The hand of a wafer robot turns on a short post at the end of the forearm. A 4 mm vacuum tube comes along the forearm's floor from the elbow, has to get into the post at floor level, and goes up through it into the hand.

Datum is the top of that floor, z up. The floor is only 5 mm thick, and its underside must stay smooth. A rim on it, from z 0 to 2, forms a centring recess 45 mm across, with a gap 13 mm wide toward the elbow for the tube. The floor has holes for four M4 countersunk screws from below, on a 36 mm circle. The hand's hub, 54 mm across, turns from z 8 upward. It runs on two bearings of 20 mm bore with a spacer, stacked from z 8 to 40. A lock nut M20 x 1, 6 mm high, clamps their inner rings from above.

A jammed fork pushes with 56 N m / (2 x 0.194 m x cos 60°) = 290 N at z 69. Placement must hold within ±0.2 mm. We make 60 robots a year, one post each.

The tube's way in shapes the foot of this post. A slot 7 mm wide and 4.5 mm deep runs under the flange from the elbow side to the 12 mm bore, so the tube stays on the floor and isn't pinched.

The flange is 6 mm thick and ends 2 mm below the turning hub. The screws come from below, so it is tapped M4 right through. At 44.96 mm across it is centred by the recess.

I turn the post from stainless steel 304, for stiffness and for bearing seats that need no coating. A 24 mm step at z 8 supports the lower inner ring, and the journal is 20.01 mm. The nut presses straight on the upper ring at z 40, so the thread must begin below that. The journal stops at z 37.5, an undercut follows, and the thread runs from 39.5 to 47.

The weakest loaded section is the journal's foot: 290 x 61 / 684 mm³ = 26 N/mm² in a jam.

The model, in FreeCAD:

```python
"""Wrist post. Stands in the forearm."""

import FreeCAD as App
import Part
from FreeCAD import Vector
from math import cos, radians, sin

LINK_FLOOR = 5
FORE_Z = 872
POST_PCD = 36
WRIST_BEARING_Z = 885
JOINT_STACK = 32
POST_FLANGE = 6
POST_D = 20
POST_FOOT = 45
POST_BORE = 12
POST_THREAD = 7.5
WRIST_POST_L = WRIST_BEARING_Z + JOINT_STACK + 7 - FORE_Z - LINK_FLOOR
SLIP = 0.04
TIGHT = 0.01
LEAD_IN = 0.5


def polar(radius, angle):
    return Vector(radius * cos(radians(angle)), radius * sin(radians(angle)), 0)


def ring(pcd, count, start=0):
    return [polar(pcd / 2, start + 360 * k / count) for k in range(count)]


def turned(start, *steps, hole=0):
    """A stepped shaft from z = start; each step is (diameter, z at which it ends)."""
    points, z = [Vector(hole / 2, 0, start)], start
    for d, end in steps:
        points += [Vector(d / 2, 0, z), Vector(d / 2, 0, end)]
        z = end
    points += [Vector(hole / 2, 0, z), points[0]]
    section = Part.Face(Part.makePolygon(points))
    return section.revolve(Vector(0, 0, 0), Vector(0, 0, 1), 360)


def lead_in(shape, *rims, size=LEAD_IN):
    """Chamfers the round edges about z that are given as (diameter, z)."""
    circles = [edge for edge in shape.Edges if isinstance(edge.Curve, Part.Circle)]
    return shape.makeChamfer(size, [edge for edge in circles if any(
        abs(2 * edge.Curve.Radius - d) < 0.1 and abs(edge.Curve.Center.z - z) < 0.01 for d, z in rims)])


def relief(size, pitch):
    """The diameter of a thread's undercut, DIN 76."""
    return round(size - 1.6 * pitch, 1)


def joint_post(seat, length):
    """Hollow, with a journal for two bearings above the seat, and M20 x 1 at its end."""
    thread = length - POST_THREAD
    journal = min(seat + JOINT_STACK, thread - 2)
    pulley_seat = [(POST_D - SLIP, thread - 2)] if journal < thread - 2 else []
    post = turned(0, (POST_FOOT - SLIP, POST_FLANGE), (24, seat), (POST_D + TIGHT, journal), *pulley_seat, (relief(POST_D, 1), thread), (POST_D, length), hole=POST_BORE)
    post = lead_in(post, (POST_FOOT, 0), (POST_FOOT, POST_FLANGE))
    return lead_in(post, (POST_D, length), (POST_BORE, 0), (POST_BORE, length), size=1)


post = joint_post(WRIST_BEARING_Z - FORE_Z - LINK_FLOOR, WRIST_POST_L)
taps = [Part.makeCylinder(4 / 2, POST_FLANGE, point) for point in ring(POST_PCD, 4, 45)]
pocket = Part.makeBox(25, 7, 4.5, Vector(-25, -7 / 2, 0))  # the vacuum tube enters here
post = post.cut(taps + [pocket])

result = post
Part.show(result)
```
